Six identical end stops limit the three axes of a small CNC router, 1,800 a year. Each stands on a flat aluminium face. Measured from the centre of that seat, five are struck on the side, 8 mm out, and one is struck on its end, 12 mm up. On one axis the striker is a round metal pin that only reaches down to 6 mm above the seat. The worst hit is a 15 kg gantry at 100 mm/s with its motor pushing 300 N; the end-on stop sees about 235 N. No metal may meet metal, and wood dust is always present.

Side hits 8 mm from the centre and an end hit at 12 mm suggest one round piece, 16 mm in diameter and 12 mm high, that serves all six places. I turn it from acetal bar, which is softer than the metal that strikes it and doesn't mind dust.

One M4 cap screw goes through a 4.5 mm hole in the middle. Its head sits in an 8 mm counterbore, 4.5 mm deep, so the 4 mm head stays 0.5 mm below the end face and the end-on striker meets only plastic. The motor's 300 N, at most 12 mm up, pulls on the screw with 300 x 12 / 8 = 450 N. An M4 holds several times that, which leaves room for the impact. If the pin flattens the side, the stop can be turned to a fresh spot.

CAD program (build123d, mm):

```python
"""Stop."""

from build123d import *

RIGHT, LEFT, BACK, FRONT, UP, DOWN = (Vector(v) for v in ((1, 0, 0), (-1, 0, 0), (0, 1, 0), (0, -1, 0), (0, 0, 1), (0, 0, -1)))
ORIGIN = Vector()
CUT = Mode.SUBTRACT
CLEARANCE = {2.9: 3.4, 3: 3.4, 4: 4.5, 5: 5.5, 6: 6.6}
STOP_D, STOP_H, STOP_SEAT = 16, 12, 7.5


def rounds(seats, way, d, start, end, mode=Mode.ADD):
    """A cylinder at each seat, from start to end along way."""
    with Locations(*[Plane(Vector(s) + way * (start + end) / 2, z_dir=way) for s in seats]):
        Cylinder(d / 2, abs(end - start), mode=mode)


def disc(d, start, end, mode=Mode.ADD):
    rounds([ORIGIN], UP, d, start, end, mode)


with BuildPart() as stop:
    disc(STOP_D, 0, STOP_H)
    chamfer(stop.edges().sort_by(Axis.Z)[-1], 0.5)
    disc(CLEARANCE[4], 0, STOP_H, CUT)
    disc(8, STOP_SEAT, STOP_H, CUT)

result = stop.part
```
